A small plastic box in the mower's dock keeps splashed water off a circuit board. Please design the seal between its rim and its clear lid.

The rim is flat, 132 x 62 mm outside with corner radii of 8 mm, and 3 mm wide all round. Six posts outside the rim stop the lid 1 mm above it; they stand only 0.5 mm from the rim's outer edge. One 2.9 mm screw goes into each post, and the lid is 3 mm thick, so the seal must close under light pressure. The lid may be opened for service, and the seal should then stay with the box.

The box stands outdoors under a cover, in summer heat and frost. Yearly need: 20,000.

The gap is fixed at 1 mm by the posts, so the seal needs enough thickness to take up unevenness in rim and lid, yet must not bow the lid between its screws. Closed-cell foam 1.5 mm thick is squeezed by a third. Solid rubber would push much harder for the same squeeze.

The ring covers the whole rim: 132 x 62 mm outside and 126 x 56 mm inside, with corners of 8 and 5 mm. It can't be wider outside, since the posts are 0.5 mm away, and foam hanging inward would seal nothing.

A flat ring of one thickness is cut from self-adhesive sheet on a steel-rule die, a cheap tool. The adhesive side goes on the box, so the ring stays there when the lid comes off. Being one closed piece, it has no joint that could leak.

The part in CadQuery (millimetres):

```python
"""Dock seal."""

import cadquery as cq

DOCK_BOX = (-66, 66, 80, 142, 8)  # x0, x1, y0, y1 and corner radius
FOAM_SEAL = (3, 1.5)  # width and thickness

x0, x1, y0, y1, radius = DOCK_BOX

width, thick = FOAM_SEAL

center = ((x0 + x1) / 2, (y0 + y1) / 2, 0)

opening = (
    cq.Workplane("XY", origin=center)
    .rect(x1 - x0 - 2 * width, y1 - y0 - 2 * width)
    .extrude(thick)
    .edges("|Z")
    .fillet(radius - width)
)

result = (
    cq.Workplane("XY", origin=center)
    .rect(x1 - x0, y1 - y0)
    .extrude(thick)
    .edges("|Z")
    .fillet(radius)
    .cut(opening)
)
```
